In each leg of a walking toy a link runs inside the thigh and keeps the foot level; it turns 15° each way on two 4 mm steel pins, 47 mm apart, between faces 6.5 mm apart, and carries up to 155 N in tension or compression when a child forces the foot. Measured from the upper pin, the thigh's rear wall closes from 8.5 to 33.5 mm below, and there the link must stay ahead of a line that runs from 0.3 to 2.6 mm in front of the pins, while it slides 3 mm up and down past the wall; its front limit is 9 mm ahead of the pins, falling from 43 mm below to 5 mm ahead at 54 below. The pivots run dry indoors, and 400,000 are needed a year.

A straight bar between the pins would hit the thigh's rear wall, so the link bows forward: its stem lies 3.3 to 8.1 mm ahead of the pin line. The bow costs strength, because 155 N now acts 5.7 mm off the stem's centre.

The stem is an I-section, 4.8 mm deep and 6 mm wide, with a 2 mm web and 1.2 mm flanges. Its section modulus is about 21 mm³. In tension, bending gives 155 × 5.7 / 21 = 42 MPa and direct load adds 8, so 50 MPa against about 65 at yield for plain acetal. That is acceptable for rare abuse, but not for a daily load.

In compression the stem bows further and lengthens its own lever. In plain acetal, with a modulus of 2,700 MPa, it gives about 1.6 mm at first, and 1.6 / (1 − 155 / 615) = 2.1 mm in the end, 615 N being its buckling load. The stress is then 155 × 7.8 / 21 + 8 = 66 MPa, which is past yield: plain acetal is too weak for a hard push. It also leaves its room. Pushed, its front face reaches 8.1 + 2.1 = 10.2 mm ahead of the pins, past the limit of 9. Pulled, the stem straightens by 1.6 / (1 + 155 / 615) = 1.3 mm, and by about 1 mm where the thigh's wall stands closest, so its rear face would come back to 2.3 mm and meets the wall at 2.6.

A deeper stem of plain acetal would still bow too far. The link is therefore made of acetal with 25% glass fibre, which has a modulus of about 8,500 MPa and a strength of about 130 MPa. It gives 1.6 × (2,700 / 8,500) = 0.5 mm at first and 0.6 mm at full push. Its front face stays within 8.7 mm, and its rear face no less than 2.8 mm ahead under a full pull, so it keeps clear on both sides. A stem 0.3 mm further forward would reach the front limit of 9 mm. The stress is 155 × 6.3 / 21 + 8 = 55 MPa, less than half the strength. That leaves a good margin for rare abuse, but doesn't show that the link bears such a load daily.

Acetal also runs dry on steel, but the glass wears link and pins faster, so the pivots must still be run dry for the toy's life to confirm the grade. The link is injection moulded, parted in the web, and cored from both sides so that no section is thick. The holes are 4.2 mm, with lead-ins on both faces; their 0.2 mm of play lets the pins turn while keeping the foot's wobble small.

The part in build123d (millimetres):

```python
"""Leg link, of acetal with 25% glass fibre."""

import math
from functools import cache
from build123d import *

DRAFT, RIB_DRAFT = 1.5, 0.7
CLOSE = 0.2                                  # running clearance in the stride linkage, where play lets the body sway
THIGH_L = 47
LINK_W = 6
LEAD = 0.3                                   # lead-in chamfer
LINK_PIN_D = 4
LINK = [(-3.8, 3.8, 3.4), (-3.8, -2, 1.6), (1.4, -5.2, 1), (3.3, -10, 1), (3.3, -37, 1), (-3.8, -43.6, 1.8), (-3.8, -50.8, 3.4), (3.4, -50.8, 3), (5, -44, 1), (8.1, -38, 2), (8.1, -7, 3), (3.8, 3.8, 3)]  # the stem has room to bow both ways


def tan(degrees):
    return math.tan(math.radians(degrees))


def frame(a, b, h, origin=(0, 0, 0)):
    """Places a point of a moulding: a and b run along its parting, h is the way its cavity leaves."""
    return lambda u, v, w=0: Vector(origin) + Vector(a) * u + Vector(b) * v + Vector(h) * w


X, Y, Z = Vector(1, 0, 0), Vector(0, 1, 0), Vector(0, 0, 1)
SIDE = {s: frame(Y, Z, X * s) for s in (1, -1)}


def ring_of(points):
    return zip([points[-1], *points], points, [*points[1:], points[0]])


def inset(points, by):
    """The outline moved inward."""
    way = math.copysign(1, sum(p[0] * q[1] - q[0] * p[1] for _, p, q in ring_of(points)))
    out = []
    for o, p, q in ring_of(points):
        d, e = (Vector(p[:2]) - Vector(o[:2])).normalized(), (Vector(q[:2]) - Vector(p[:2])).normalized()
        move = Z.cross(d + e) * (way * by / (1 + d.dot(e)))
        out.append((p[0] + move.X, p[1] + move.Y, p[2] and max(p[2] - move.dot(e), 0.3 * p[2])))
    return out


def outline(points, at, h):
    """Straight sides with blended corners."""
    corners = []
    for o, p, q in ring_of(points):
        c = at(*p[:2], h)
        start, end = (c + (n - c) * min(p[2] / (n - c).length, 0.47) for n in (at(*o[:2], h), at(*q[:2], h)))
        corners.append((start, c, end))
    edges = []
    for (_, corner, following), p in zip(ring_of(corners), points):
        edges += [Edge.make_bezier(*corner)] if p[2] else []
        edges.append(Edge.make_line(corner[2], following[0]))
    return Wire(edges)


def stepped(points, at, levels):
    """The outline drawn through levels of (height, inset)."""
    return Solid.make_loft([outline(inset(points, by), at, h) for h, by in levels], ruled=True)


def prism(points, at, h0, h1, draft=DRAFT, true_at=None):
    """The outline drawn from h0 to h1, narrowing by the draft. It has its given size at true_at, or at h0."""
    true_at = h0 if true_at is None else true_at
    return stepped(points, at, [(h, (h - true_at) * tan(draft) * math.copysign(1, h1 - h0)) for h in (h0, h1)])


def peg(at, a, b, h0, h1, d, draft=RIB_DRAFT):
    """A round boss or hole, d across at h0 and narrowing toward h1."""
    place = Plane(at(a, b, h0), z_dir=at(a, b, h1) - at(a, b, h0))
    place = Plane(place.origin, x_dir=place.x_dir * 0.8 + place.y_dir * 0.6, z_dir=place.z_dir)
    if not draft:
        return Solid.make_cylinder(d / 2, abs(h1 - h0), place)
    return Solid.make_cone(d / 2, d / 2 - abs(h1 - h0) * tan(draft), abs(h1 - h0), place)


def mouth(at, a, b, h, d, inward=1):
    """The cutter for the lead-in of a hole that opens at h."""
    return peg(at, a, b, h - LEAD * inward, h + (LEAD + 0.1) * inward, d + 4 * LEAD, 45)


def rod(start, end, d):
    return Solid.make_cylinder(d / 2, (Vector(end) - Vector(start)).length, Plane(start, z_dir=Vector(end) - Vector(start)))


@cache
def make_link():
    half, core = LINK_W / 2, [(4.5, -9, 0.6), (4.5, -38, 0.6), (1.6, -42.6, 0.4), (4, -43, 0.4), (6.9, -37.6, 0.8), (6.9, -7.4, 0.8), (5, -2.6, 0.4), (3, -4.8, 0.4)]
    with BuildPart() as link:
        add([prism(LINK, SIDE[s], 0, half, 1) for s in (1, -1)])
        add([prism(core, SIDE[s], 1, half + 1, -1) for s in (1, -1)], mode=Mode.SUBTRACT)
        add([rod((-4, 0, z), (4, 0, z), LINK_PIN_D + CLOSE) for z in (0, -THIGH_L)], mode=Mode.SUBTRACT)
        add([mouth(SIDE[s], 0, z, half, LINK_PIN_D + CLOSE, -1) for z in (0, -THIGH_L) for s in (1, -1)], mode=Mode.SUBTRACT)
    return link.part


result = make_link()
```
